This plate stays on a robot's flange; a torch holder hooks onto it. Origin: flange face and axis, z up, torch toward −x.

Flange: four M6 on 50 mm at 45°; 6 mm pin at x 25. A centring ring's stem, 19.8 × 7 mm, enters the middle.

The holder's plate, 60 mm wide, reaches z −17.5 and parts from ours at z −10. An M5 screw at z −5 draws it toward +x with 1,000 N, into a 16 × 8 × 4 nut from x −16.5. Within y ±25 it climbs 30° slopes, (x, z) = (−31, −6.5) to (−25, −3) and (23, −15.3) to (28, −12.4). It has a 45° groove, 12 wide and 3.3 deep, x −22.8 to 22, and pockets 9 wide at y ±20, x −33.6 to −28.6, up to z −3.5. It is lifted on 7.5 mm to the left of its place, then slid right. Unscrewed, it must hang.

Outside y ±25, stay right of and above (−22.3, 0), (−22.3, −13.8), (−7, −13.8), (−1.5, −5.3), (18.7, −5.3), (18.7, −17.5). This line already allows for the 7.5 mm slide, and is rounded by 4 mm at (−22.3, −13.8) and at (18.7, −5.3).

Spatter; 200 yearly.

Wedges, hooks and pockets in one plate would take many milling set-ups, and 200 a year don't pay for a mould. It is printed solid in ASA, lying on its side, so that the screw pulls along the layers and not across them.

Two wedge faces match the holder's slopes, and a V-rib 3 mm high centres it sideways. Two teeth, 8 mm wide and 1.8 mm thick, stand in the pockets at y = ±20. Without the screw the holder slips 2.4 mm and hangs on them.

The nut drops in from above. Up to the nut the screw lies in an open channel 6.5 mm wide, so no thin roof can split between layers. The nut bears on (16 − 6.5) × 8 = 76 mm², at 13 MPa, against a wall 8.5 mm thick.

The M6 holes are 8.2 mm wide for steel spacers, with 4.7 mm of plastic under the washers. A 4.5 mm spacer then takes the preload after 0.2 mm of squeeze.

The model, in FreeCAD:

```python
"""Flange plate."""

from math import asin, cos, radians, sin, sqrt, tan
import FreeCAD as App
import Part
from FreeCAD import Vector

LEAD = 0.5
ISO_PCD = 50
ISO_PIN = 6
HALF_WIDTH, ADAPTER_D, ADAPTER_Z, PLAY = 30, 88, -17.5, 0.3
PROW_SHOULDER = -34.5
HOOK_LEFT, HOOK_RIGHT, HOOK_HIGH, HOOK_LOW, HOOK_R = -21.5, 19.5, -5, -13.5, 4
HOOK_TOE = -8
HOOK_SLANT = 5.5
CHEEK_Y = 25.2
CHEEK_PLAY = 0.5
SPLIT_Z = -10
TAKE_UP = 0.8
WEDGE_ANGLE, TOE_X, TOE_Z, TOE_RUN, LIP_X, LIP_Z, LIP_RUN = 30, -25, -3, 6, 28, -12.4, 5
TOOTH_Y = 20
TOOTH_WIDTH = 8
TOOTH_THICK = 1.8
TOOTH_TOP = -5.3
RIB_WIDTH, RIB_HEIGHT, RIB_LEFT, RIB_RIGHT = 12, 3, -22, 14
LOCK_Z = -5
LOCK_NUT_X = -16.5
LOCK_NUT_SIZE = (16, 8, 4)
FLANGE_SCREW_SEAT = -4.7
CENTRING_D = 20
CENTRING_DEPTH = 7
SPACER_HOLE = 8.2
CLEAR = {2.5: 2.9, 3: 3.4, 5: 5.5, 6: 6.6}


def on_circle(pcd, count, start=0):
    return [(pcd / 2 * cos(a), pcd / 2 * sin(a)) for a in (radians(start + 360 * k / count) for k in range(count))]


ISO_HOLES = on_circle(ISO_PCD, 4, 45)


def outline(points, y):
    """A closed outline; a third number rounds that corner."""
    corners = [Vector(p[0], y, p[1]) for p in points]
    bends = []
    for k, p in enumerate(points):
        corner = corners[k]
        if len(p) == 2:
            bends.append((corner,))
            continue
        radius = p[2]
        back = (corners[k - 1] - corner).normalize()
        ahead = (corners[(k + 1) % len(corners)] - corner).normalize()
        half = back.getAngle(ahead) / 2
        reach = radius / tan(half)
        middle = corner + (back + ahead).normalize() * (radius / sin(half) - radius)
        bends.append((corner + back * reach, middle, corner + ahead * reach))
    edges = []
    for before, bend in zip(bends[-1:] + bends[:-1], bends):
        edges.append(Part.LineSegment(before[-1], bend[0]).toShape())
        if len(bend) == 3:
            edges.append(Part.Arc(*bend).toShape())
    return Part.Face(Part.Wire(edges))


def adapter_half(top, bottom, core, cheek):
    """One plate of the quick release: the disc with its flats, less the other plate's room in the middle and in both cheeks."""
    radius = ADAPTER_D / 2
    chamfer = 1.5
    flat_x = sqrt(radius**2 - HALF_WIDTH**2) - chamfer
    angle = asin(HALF_WIDTH / radius) - chamfer / radius
    arc_x, arc_y = radius * cos(angle), radius * sin(angle)
    sides = Part.makePolygon([
        Vector(arc_x, arc_y, bottom),
        Vector(flat_x, HALF_WIDTH, bottom),
        Vector(PROW_SHOULDER, HALF_WIDTH, bottom),
        Vector(PROW_SHOULDER, -HALF_WIDTH, bottom),
        Vector(flat_x, -HALF_WIDTH, bottom),
        Vector(arc_x, -arc_y, bottom),
    ])
    arc = Part.Arc(Vector(arc_x, -arc_y, bottom), Vector(radius, 0, bottom), Vector(arc_x, arc_y, bottom)).toShape()
    plan = Part.Face(Part.Wire(sides.Edges + [arc]))
    plate = plan.extrude(Vector(0, 0, top - bottom))

    core_half = CHEEK_Y + CHEEK_PLAY / 2
    plate = plate.cut(outline(core, -core_half).extrude(Vector(0, 2 * core_half, 0)))
    for side in (-1, 1):
        room = outline(cheek, side * (CHEEK_Y - CHEEK_PLAY / 2)).extrude(Vector(0, side * 10, 0))
        plate = plate.cut(room)
        for x, z in ((HOOK_LEFT - TAKE_UP / 2, -6.5), (HOOK_RIGHT - TAKE_UP / 2, -13)):
            notch = Part.makeBox(5, 5, 9, Vector(-2.5, -2.5, -4.5))
            notch.Placement = App.Placement(
                Vector(x, side * (HALF_WIDTH + 2.3), z), App.Rotation(Vector(0, 0, 1), 45), Vector(0, 0, 0)
            ) * notch.Placement
            plate = plate.cut(notch)
    return plate


def parting(back):
    """Where the plates part between their cheeks: over the toe's wedge, along the split, and down the lip's wedge. The upright faces stand back toward -x"""
    rise = tan(radians(WEDGE_ANGLE))
    toe, lip = ([(x - step, z - step * rise) for step in (back, back + run)] for x, z, run in ((TOE_X, TOE_Z, TOE_RUN), (LIP_X, LIP_Z, LIP_RUN)))
    return [(toe[0][0], 1), *toe, (toe[1][0], SPLIT_Z), (lip[0][0], SPLIT_Z), *lip, (lip[1][0], ADAPTER_Z - 1)]


def vee_rib(height, x0, x1):
    """Its 45 degree flanks centre the tool plate sideways"""
    half = RIB_WIDTH / 2
    profile = Part.makePolygon([
        Vector(x0, -half, SPLIT_Z),
        Vector(x0, height - half, SPLIT_Z - height),
        Vector(x0, half - height, SPLIT_Z - height),
        Vector(x0, half, SPLIT_Z),
        Vector(x0, -half, SPLIT_Z),
    ])
    return Part.Face(profile).extrude(Vector(x1 - x0, 0, 0))


TOOTH_X = TOE_X - TOE_RUN

far, low = -ADAPTER_D, ADAPTER_Z - 1
cheek = [(HOOK_LEFT, 1), (HOOK_LEFT, HOOK_LOW, HOOK_R), (HOOK_TOE, HOOK_LOW, 1.5), (HOOK_TOE + HOOK_SLANT, HOOK_HIGH, 1.5), (HOOK_RIGHT, HOOK_HIGH, HOOK_R), (HOOK_RIGHT, low), (far, low), (far, 1)]
width, height, thick = (size + PLAY for size in LOCK_NUT_SIZE)

part = adapter_half(0, ADAPTER_Z + 0.5, [*parting(0), (far, low), (far, 1)], cheek)

# with its screw out, the holder slips down the wedges and hangs on these teeth; it is lifted over them to come off
teeth = [
    Part.makeBox(TOOTH_THICK, TOOTH_WIDTH, TOOTH_TOP - SPLIT_Z, Vector(TOOTH_X - TOOTH_THICK, k * TOOTH_Y - TOOTH_WIDTH / 2, SPLIT_Z))
    for k in (-1, 1)
]
part = part.multiFuse([vee_rib(RIB_HEIGHT, RIB_LEFT, RIB_RIGHT), *teeth]).removeSplitter()

part = part.cut(Part.makeCylinder(CENTRING_D / 2, CENTRING_DEPTH + LEAD, Vector(0, 0, -CENTRING_DEPTH - LEAD)))
for x, y in ISO_HOLES:
    part = part.cut(Part.makeCylinder(SPACER_HOLE / 2, -ADAPTER_Z, Vector(x, y, ADAPTER_Z)))
    part = part.cut(Part.makeCylinder(6.3, FLANGE_SCREW_SEAT - ADAPTER_Z, Vector(x, y, ADAPTER_Z)))
part = part.cut(Part.makeCylinder((ISO_PIN + 0.1) / 2, ISO_PIN, Vector(ISO_PCD / 2, 0, -ISO_PIN)))
part = part.cut(Part.makeCylinder(CLEAR[5] / 2, -LOCK_NUT_X, Vector(LOCK_NUT_X, 0, LOCK_Z), Vector(1, 0, 0)))

# up to its nut the lock screw lies in an open channel, with no thin roof that could split between the layers
channel = CLEAR[5] + 1
part = part.cut(Part.makeBox(LOCK_NUT_X - TOOTH_X, channel, -SPLIT_Z, Vector(TOOTH_X, -channel / 2, SPLIT_Z)))

# the lock nut drops in from above, and the centring ring shuts it in
part = part.cut(Part.makeBox(thick, width, 2 * height, Vector(LOCK_NUT_X, -width / 2, LOCK_Z - height / 2)))

result = part.removeSplitter()
Part.show(result)
```
